Behind a servo motor's frame of 71.92 mm bore, this bracket carries rear bearing and encoder; distances run rearward from the frame's end, angles anticlockwise from the right, seen from behind. Frame and cover are 80 mm square, with corners hollowed from 24.8 mm off centre so that a key reaches the motor's mounting bolts. The 26 mm bearing lies from -6 to 2 mm, must slide under 82 N from a 25.5 mm spring washer 1 mm high, and brings 94 N radially; a wiring ring of 36 mm bore surrounds it at -3 mm. The rear face at 4.5 mm takes an encoder carrier (18.9 mm pilot, 1.4 mm peg 15 mm below, M2 screws on a 46 mm circle at 45°, 135° and 270°, live LED leads 1.1 mm deep at 0°, 17.5 to 23.2 mm out) and a cover (69.1 mm bore, 70 × 1.5 mm O-ring, four M3 screws, the first 15.2 mm right and 36 mm above centre, the others every 90° from it); four M4 screws on an 83 mm circle, at 30° and every 90°, clamp it with 2 kN each; the motor's earth lead ends in a ring terminal, held by an M3 screw to the bracket's front, 29.5 mm out at -60°; yearly need 20,000.

Spigot, bearing seat and encoder pilot decide how well disc and detector line up, so all three are turned in one chucking on an A380 die casting.

The bearing hub reaches 6 mm forward through the wiring ring, which costs no length. It is 33 mm across at its end and keeps clear of the 36 mm bore. The seat is 26.02 mm, loose enough for the ring to slide, and its floor at 3 mm gives the washer its 1 mm.

The web is at most 2.5 mm thick, short for M2 threads in a casting. Ribs 5.4 mm wide and 1.5 mm deep run from the hub to the encoder's screws and bring the thread to 4 mm. A slot 1.8 mm deep keeps the LED's leads almost 0.7 mm off the metal.

At the rim a 68.7 mm lip centres the cover, and a groove 1.15 mm deep squeezes the O-ring by 23%. Spot faces give the M4 screws a flat seat.

CAD program (FreeCAD, mm):

```python
"""Rear bracket."""

import FreeCAD as App
import Part
from FreeCAD import Vector
from math import cos, radians, sin, tan

SIZE = 80
HOLLOW_AT, HOLLOW_R, EDGE_R = 24.8, 7, 2.5  # corner hollows that let a key reach the mounting bolts
REAR_T = 4.5
STOCK = 0.5  # on the machined faces of the castings
DRAFT = 1.5
CORE_DRAFT = 3
CHAMFER, CAST_R = 0.3, 0.8
TIE_PCD = 83
TIE_ANGLE = 30
TIE_CLEAR_D = 4.3
TIE_SEAT_D = 6.5
TIE_SEAT_DEPTH = 1
SEAT_PLAY = 0.01  # on each side of the bearing's outer ring, which must slide
SPIGOT_PLAY = 0.05
STATOR_D = 72
SHRINK = 0.08
REAR_BEARING = (10, 26, 8)  # 6000
WEB_AT, WEB_TOP, PAD_D, CENTRE_HOLE_D = 2, 4.2, 52, 19  # the encoder's pad is level with the rim
REAR_HUB_AT = WEB_AT - REAR_BEARING[2]
REAR_SPIGOT_L, REAR_SPIGOT_BORE, REAR_HUB_D = 2, 68.5, 33
WAVE_ROOM = 1
SEAT_FLOOR = WEB_AT + WAVE_ROOM
REAR_RIB_W, REAR_RIB_H = 5.4, 1.5  # they carry the threads of the encoder's screws
LIP_D, LIP_T, LIP_H = 68.7, 1.4, 1.2  # the cover's pilot
COVER_RING_SEAT_D = 73
COVER_RING_ROOM = 1.15
EARTH_R = 29.5
EARTH_ANGLE = -60
EARTH_BOSS_D = 6
EARTH_SCREW_D = 3
LED_RELIEF_W, LED_RELIEF_DEPTH, LED_RIB_H = 7.6, 1.8, 1  # keeps the LED's can and leads off the earthed metal
TRACK_R = 17.5
CARRIER_PCD = 46
CARRIER_ANGLES = (45, 135, 270)
CARRIER_SCREW_D = 2
PEG_D, PEG_L, PEG_PLAY = 1.4, 1.4, 0.2  # the encoder carrier's peg, and the play of its hole
CLOCK_PEG = (0, -15)
LED_LEAD_R = 23.2
COVER_SCREW_AT = (15.2, 36)
COVER_SCREW_D = 3

ORIGIN, UP, DOWN = Vector(0, 0, 0), Vector(0, 0, 1), Vector(0, 0, -1)


def polar(r, angle):
    return r * cos(radians(angle)), r * sin(radians(angle))


def circle_of(d, count, first):
    return [polar(d / 2, first + 360 * k / count) for k in range(count)]


def four_of(x, y):
    return [(x, y), (-y, x), (-x, -y), (y, -x)]


def lean(height, angle):
    """How far a drafted wall moves sideways over its height."""
    return height * tan(radians(angle))


TIE_HOLES = circle_of(TIE_PCD, 4, TIE_ANGLE)
CARRIER_HOLES = [polar(CARRIER_PCD / 2, angle) for angle in CARRIER_ANGLES]
COVER_HOLES = four_of(*COVER_SCREW_AT)
EARTH_HOLE = polar(EARTH_R, EARTH_ANGLE)


def rounded_wire(corners):
    """A closed wire from (point, radius) corners; radius 0 leaves a corner sharp."""
    rounds = []
    for k, (point, radius) in enumerate(corners):
        if radius == 0:
            rounds.append((point, None, point))
            continue
        back = (corners[k - 1][0] - point).normalize()
        ahead = (corners[(k + 1) % len(corners)][0] - point).normalize()
        half = back.getAngle(ahead) / 2
        middle = (back + ahead).normalize() * (radius / sin(half) - radius)
        reach = radius / tan(half)
        rounds.append((point + back * reach, point + middle, point + ahead * reach))
    edges = []
    for k, (start, middle, end) in enumerate(rounds):
        edges.append(Part.LineSegment(rounds[k - 1][2], start).toShape())
        if middle is not None:
            edges.append(Part.Arc(start, middle, end).toShape())
    return Part.Wire(edges)


def half_section(*points):
    """The half section of a round piece from its (radius, z) corners; a third number rounds that corner."""
    corners = [(Vector(point[0], 0, point[1]), point[2] if len(point) == 3 else 0) for point in points]
    return Part.Face(rounded_wire(corners))


def body_outline(z, inset):
    """The square with four hollowed corners that brackets, frame and cover share."""
    side, hollow = SIZE / 2 - inset, HOLLOW_AT - inset
    corners = []
    for first, inner, last in zip(four_of(side, hollow), four_of(hollow, hollow), four_of(hollow, side)):
        corners += [
            (Vector(*first, z), EDGE_R - inset),
            (Vector(*inner, z), HOLLOW_R + inset),
            (Vector(*last, z), EDGE_R - inset),
        ]
    return rounded_wire(corners)


def tongue_outline(z, inset, centre, tail, width):
    """A tongue along x, round about its centre and square at its tail."""
    r = width / 2 - inset
    side = 1 if centre > tail else -1
    tail += side * inset
    a, b = Vector(tail, -r, z), Vector(centre, -r, z)
    c, d = Vector(centre, r, z), Vector(tail, r, z)
    return Part.Wire([
        Part.LineSegment(a, b).toShape(),
        Part.Arc(b, Vector(centre + side * r, 0, z), c).toShape(),
        Part.LineSegment(c, d).toShape(),
        Part.LineSegment(d, a).toShape(),
    ])


def slot_outline(z, inset, start, end, width):
    """A slot along x between the centres of its round ends."""
    r = width / 2 - inset
    a, b = Vector(start, -r, z), Vector(end, -r, z)
    c, d = Vector(end, r, z), Vector(start, r, z)
    return Part.Wire([
        Part.LineSegment(a, b).toShape(),
        Part.Arc(b, Vector(end + r, 0, z), c).toShape(),
        Part.LineSegment(c, d).toShape(),
        Part.Arc(d, Vector(start - r, 0, z), a).toShape(),
    ])


def drafted(outline, z, height, angle, *sizes, root=0):
    """A solid that narrows over its height from an outline at z; a root carries its walls on behind z."""
    start = z + root if height < 0 else z - root
    return Part.makeLoft([
        outline(start, -lean(root, angle), *sizes),
        outline(z + height, lean(abs(height), angle), *sizes),
    ], True, True)


def at(z, points):
    return [Vector(x, y, z) for x, y in points]


def rear_casting():
    """The rear bracket as it leaves the die, which parts at the rim's rear face."""
    hub_r, hub_l, pad_top = REAR_HUB_D / 2, REAR_BEARING[2], REAR_T + STOCK
    seat_r, hole_r = REAR_BEARING[1] / 2 - STOCK, CENTRE_HOLE_D / 2 - STOCK
    spigot_r, spigot_l = STATOR_D / 2 + STOCK, REAR_SPIGOT_L + STOCK
    lip_r, lip_top = LIP_D / 2, REAR_T + LIP_H
    relief_end = LED_LEAD_R - 1
    casting = drafted(body_outline, REAR_T, -(REAR_T + STOCK), DRAFT)
    casting = casting.cut(Part.makeCylinder(spigot_r + 1, 4 * REAR_T, Vector(0, 0, -2 * REAR_T)))
    casting = casting.fuse(half_section(
        (hole_r, pad_top), (PAD_D / 2 - 0.6, pad_top), (PAD_D / 2 + 0.2, WEB_TOP, CAST_R),
        (lip_r - LIP_T - lean(lip_top - WEB_TOP, CORE_DRAFT), WEB_TOP, CAST_R), (lip_r - LIP_T, lip_top), (lip_r - lean(LIP_H, CORE_DRAFT), lip_top), (lip_r, REAR_T),
        (spigot_r + 1.1, REAR_T), (spigot_r + 1.1, -STOCK), (spigot_r + lean(spigot_l, CORE_DRAFT), -STOCK, CAST_R), (spigot_r, -spigot_l),
        (REAR_SPIGOT_BORE / 2, -spigot_l), (REAR_SPIGOT_BORE / 2 - lean(spigot_l + WEB_AT, 1.5 * CORE_DRAFT), WEB_AT, CAST_R),
        (hub_r + lean(hub_l, CORE_DRAFT), WEB_AT, 1), (hub_r, REAR_HUB_AT), (seat_r, REAR_HUB_AT),
        (seat_r - lean(hub_l, CORE_DRAFT), SEAT_FLOOR - STOCK, CAST_R), (hole_r - lean(pad_top - SEAT_FLOOR, 2 * CORE_DRAFT), SEAT_FLOOR - STOCK),
    ).revolve(ORIGIN, UP, 360)).removeSplitter()
    # boss for the earth screw, tied to the lip
    boss = drafted(tongue_outline, WEB_TOP, lip_top - WEB_TOP, 2 * CORE_DRAFT, EARTH_R, lip_r - 0.6, EARTH_BOSS_D, root=1)
    casting = casting.fuse(boss.rotated(ORIGIN, UP, EARTH_ANGLE)).removeSplitter()
    # ribs from the hub to the encoder's screws, and a low one under the LED
    for angles, end, width, height in ((CARRIER_ANGLES, CARRIER_PCD / 2, REAR_RIB_W, REAR_RIB_H), ([0], relief_end, LED_RELIEF_W + 2.4, LED_RIB_H)):
        rib = drafted(tongue_outline, WEB_AT, -height, 4 * CORE_DRAFT, end, hub_r - 1.5, width, root=1)
        casting = casting.fuse([rib.rotated(ORIGIN, UP, angle) for angle in angles]).removeSplitter()
    # room for the LED and its leads
    relief = drafted(slot_outline, pad_top, -LED_RELIEF_DEPTH - STOCK, 4 * CORE_DRAFT, TRACK_R, relief_end, LED_RELIEF_W)
    return casting.cut(relief)


spigot_r, seat_r = (STATOR_D - SHRINK - SPIGOT_PLAY) / 2, (REAR_BEARING[1] + 2 * SEAT_PLAY) / 2
bracket = rear_casting()
# spigot for the frame
bracket = bracket.cut(half_section(
    (REAR_HUB_D / 2 + 2, -REAR_SPIGOT_L), (spigot_r - CHAMFER, -REAR_SPIGOT_L), (spigot_r, CHAMFER - REAR_SPIGOT_L),
    (spigot_r, 0), (SIZE, 0), (SIZE, REAR_HUB_AT), (REAR_HUB_D / 2 + 2, REAR_HUB_AT),
).revolve(ORIGIN, UP, 360))
# bearing seat, centre hole and the encoder's pad
bracket = bracket.cut(half_section(
    (0, REAR_HUB_AT), (seat_r + CHAMFER, REAR_HUB_AT), (seat_r, REAR_HUB_AT + CHAMFER), (seat_r, SEAT_FLOOR), (CENTRE_HOLE_D / 2, SEAT_FLOOR),
    (CENTRE_HOLE_D / 2, REAR_T), (PAD_D / 2 + 0.1, REAR_T), (PAD_D / 2 + 0.1, REAR_T + LIP_H), (0, REAR_T + LIP_H),
).revolve(ORIGIN, UP, 360))
# seat of the cover's O-ring
ring_floor = Vector(0, 0, REAR_T - COVER_RING_ROOM)
ring_seat = Part.makeCylinder(COVER_RING_SEAT_D / 2, COVER_RING_ROOM, ring_floor)
bracket = bracket.cut(ring_seat.cut(Part.makeCylinder(LIP_D / 2, COVER_RING_ROOM, ring_floor)))
for holes, d in ((COVER_HOLES, COVER_SCREW_D), (CARRIER_HOLES, CARRIER_SCREW_D), ([EARTH_HOLE], EARTH_SCREW_D)):
    for point in at(SIZE / 2, holes):
        bracket = bracket.cut(Part.makeCylinder(d / 2, SIZE, point, DOWN))
for point in at(REAR_T, TIE_HOLES):
    bracket = bracket.cut(Part.makeCylinder(TIE_CLEAR_D / 2, SIZE, point, DOWN))
    bracket = bracket.cut(Part.makeCylinder(TIE_SEAT_D / 2, TIE_SEAT_DEPTH, point, DOWN))
for point in at(REAR_T, [CLOCK_PEG]):
    bracket = bracket.cut(Part.makeCylinder((PEG_D + PEG_PLAY) / 2, PEG_L + 0.4, point, DOWN))

result = bracket.removeSplitter()
Part.show(result)
```
